One shaft carries a servo motor's rotor, brake and encoder. Distances run rearward from the mounting face.

- Output: 8 h6, plain, 25 mm forward of the face; M3 thread in its end.
- Bearings of 8 mm bore: 2.4 to 9.4 and 101 to 107; the rear one must be held both ways, with a DIN 471 circlip behind it.
- Rotor sheets, bore 10.09, 15.9 to 50.9; their key is 1.9 wide and reaches 4.3 from the axis. Pressed rings, bore 10, add 2.5 at each end.
- A circuit board, bore 14, at 57.
- Brake hub, bore 11 with a flat 5.03 from the axis, 70.4 to 75.4, bonded. A fixed magnet, bore 10.4, 79 to 100.5.
- Encoder hub, bore 6, from 109, with a radial M2.5 set screw at 111.2; the shaft must end by 114.4.
- Loads: 88 N sideways at 20 before the face, 59 N lengthwise, 0.95 N m.
- 20,000 a year.

All sizes in mm.

The side load bends the shaft most at the front bearing: 88 N x 25.9 mm on an 8 mm section gives 45 MPa, and 0.95 N m adds about 9 MPa of shear. Strength is no problem; wear and straight seats matter more. I use 42CrMo4, turned on centres, tempered to 32 HRC and ground on the seats.

The steps rise from both ends to a 12 mm collar between 53.4 and 70.4 mm, which still passes the board's 14 mm hole. Rotor and front bearing go on from the front, brake hub and rear bearing from behind, and the collar stops the rotor and the hub.

The rotor seat is 10.03 mm, so the end rings press on and the sheets slide. Its keyway, 2 mm wide and 0.8 mm deep, is open toward the front. The journals are 8.004 mm for a light press. Between hub and rear bearing the neck is 9.8 mm: 0.3 mm clear of the magnet, and a 0.9 mm shoulder for the bearing.

Flats at 5 and 2.6 mm from the axis drive the two hubs. They lie on the keyway's side.

The part in FreeCAD (millimetres):

```python
"""Shaft."""

import math
import FreeCAD as App
import Part
from FreeCAD import Vector

SHAFT_D = 8
SHAFT_OUT = 25
LEAD_IN = 0.3
PITCH = {2: 0.4, 2.5: 0.45, 3: 0.5}  # ISO metric coarse
FRONT_BEARING = dict(d=22, w=7, inner=12.5, seal=18, ball=4)
REAR_BEARING = dict(d=19, w=6, inner=11.5, seal=16, ball=3.2)
JOURNAL_D = SHAFT_D + 0.004  # k5, for bearings of clearance C3
WAVE_H = 1.2
WAVE_AT = 1.2
FRONT_BEARING_AT = WAVE_AT + WAVE_H
FRONT_SHOULDER_AT = FRONT_BEARING_AT + FRONT_BEARING["w"]
REAR_BEARING_AT = 101
CIRCLIP_AT = REAR_BEARING_AT + REAR_BEARING["w"]
CIRCLIP_GROOVE_D = 7.6
CIRCLIP_GROOVE_W = 0.9
SHEET_T = 0.5
SHEETS = 70
STACK_L = SHEETS * SHEET_T
STACK_AT = 15.9
STACK_END_AT = STACK_AT + STACK_L
GLUE_GAP = 0.03
BALANCE_RING_T = 2.5
SEAT_BORE = 10  # of the balance rings
SEAT_D = SEAT_BORE + 0.03  # pressed
KEY_W, KEY_DEPTH = 2, 0.8
KEYWAY_END_AT = STACK_END_AT + KEY_W / 2 + 0.2
COLLAR_D = 12
COLLAR_AT = STACK_END_AT + BALANCE_RING_T
NECK_D = 9.8
TAIL_BORE = 6  # of the encoder hub
TAIL_D = TAIL_BORE - 0.01
TAIL_FLAT, TAIL_FLAT_AT = 2.6, 109.6  # from the axis, for the hub's set screw
TAIL_AT = 109
SHAFT_END_AT = 114
SHAFT_CHAMFER = 0.5
END_THREAD_D, END_HOLE_L = 3, 8  # M3
CENTRE_D = 3.2  # mouth of the 60 degree centre holes
BRAKE_L = 22
BRAKE_AT = REAR_BEARING_AT - BRAKE_L
BRAKE_GAP = 0.12  # from the brake's fixed magnet to the armature, the plate that it pulls
ARMATURE_T = 2.9
ARMATURE_AT = BRAKE_AT - BRAKE_GAP - ARMATURE_T
HUB_L = 5
HUB_BORE, HUB_FLAT = 11, 5  # a flat, so far from the axis, drives the hub; it is bonded, not pressed
HUB_SEAT_D = HUB_BORE - 2 * GLUE_GAP
HUB_GAP = 0.6  # to the armature, which follows the lining as it wears
HUB_AT = ARMATURE_AT - HUB_GAP - HUB_L


def lean(height, angle):
    """How far a slope of this angle, in degrees, moves over this height; it gives the drill's point."""
    return height * math.tan(math.radians(angle))


def half_section(points):
    """A closed outline of (radius, z), for a revolve about z."""
    corners = [Vector(r, 0, z) for r, z in points]
    return Part.Face(Part.makePolygon(corners + corners[:1]))


def tap_depth(d, depth):
    """How far the tap goes in a blind hole of that depth."""
    return round(depth - 1.5 * PITCH[d] - 0.05, 2)


def tapped_hole(d, depth, point=118):
    """A blind tapped hole from z = 0 upward: the thread, some plain hole, and the drill's point."""
    r = (d - PITCH[d]) / 2
    thread_l = tap_depth(d, depth)
    section = half_section([(0, 0), (d / 2, 0), (d / 2, thread_l), (r, thread_l), (r, depth), (0, depth + lean(r, 90 - point / 2))])
    return section.revolve(Vector(0, 0, 0), Vector(0, 0, 1), 360)


def shaft_outline():
    """(radius, station) along the finished shaft, from its tip to its tail."""
    out_r, journal_r, seat_r, collar_r, hub_r, neck_r, tail_r = (d / 2 for d in (SHAFT_D, JOURNAL_D, SEAT_D, COLLAR_D, HUB_SEAT_D, NECK_D, TAIL_D))
    c, groove_r, hub_end = LEAD_IN, CIRCLIP_GROOVE_D / 2, HUB_AT + HUB_L
    return [(out_r - SHAFT_CHAMFER, -SHAFT_OUT), (out_r, SHAFT_CHAMFER - SHAFT_OUT), (out_r, WAVE_AT), (journal_r, WAVE_AT), (journal_r, FRONT_SHOULDER_AT),
            (seat_r - c, FRONT_SHOULDER_AT), (seat_r, FRONT_SHOULDER_AT + c), (seat_r, COLLAR_AT), (collar_r, COLLAR_AT), (collar_r, HUB_AT), (hub_r, HUB_AT),
            (hub_r, hub_end - 1), (neck_r, hub_end), (neck_r, REAR_BEARING_AT), (journal_r, REAR_BEARING_AT), (journal_r, CIRCLIP_AT), (groove_r, CIRCLIP_AT),
            (groove_r, CIRCLIP_AT + CIRCLIP_GROOVE_W), (journal_r, CIRCLIP_AT + CIRCLIP_GROOVE_W), (journal_r, TAIL_AT - c), (journal_r - c, TAIL_AT), (tail_r, TAIL_AT),
            (tail_r, SHAFT_END_AT - c), (tail_r - c, SHAFT_END_AT)]


CENTRE_DEPTH = CENTRE_D / 2 / math.tan(math.radians(30))

section = half_section([(0, CENTRE_DEPTH - SHAFT_OUT), (CENTRE_D / 2, -SHAFT_OUT), *shaft_outline(), (CENTRE_D / 2, SHAFT_END_AT), (0, SHAFT_END_AT - CENTRE_DEPTH)])
shaft = section.revolve(Vector(0, 0, 0), Vector(0, 0, 1), 360)
shaft = shaft.cut(tapped_hole(END_THREAD_D, END_HOLE_L).translated(Vector(0, 0, -SHAFT_OUT)))

# keyway for the laminations, open toward the front
key_r, key_y = KEY_W / 2, SEAT_D / 2 - KEY_DEPTH
key_start, key_round = FRONT_SHOULDER_AT - KEY_W, KEYWAY_END_AT - KEY_W / 2
sides = Part.makePolygon([Vector(-key_r, key_y, key_round), Vector(-key_r, key_y, key_start), Vector(key_r, key_y, key_start), Vector(key_r, key_y, key_round)])
end = Part.Arc(Vector(key_r, key_y, key_round), Vector(0, key_y, KEYWAY_END_AT), Vector(-key_r, key_y, key_round)).toShape()
keyway = Part.Face(Part.Wire(sides.Edges + [end])).extrude(Vector(0, 2, 0))
shaft = shaft.cut(keyway)

for height, start in ((HUB_FLAT, HUB_AT), (TAIL_FLAT, TAIL_FLAT_AT)):  # flats for the brake hub and the encoder hub's set screw
    shaft = shaft.cut(Part.makeBox(COLLAR_D, 1, HUB_L, Vector(-COLLAR_D / 2, height, start)))

result = shaft.removeSplitter()
Part.show(result)
```
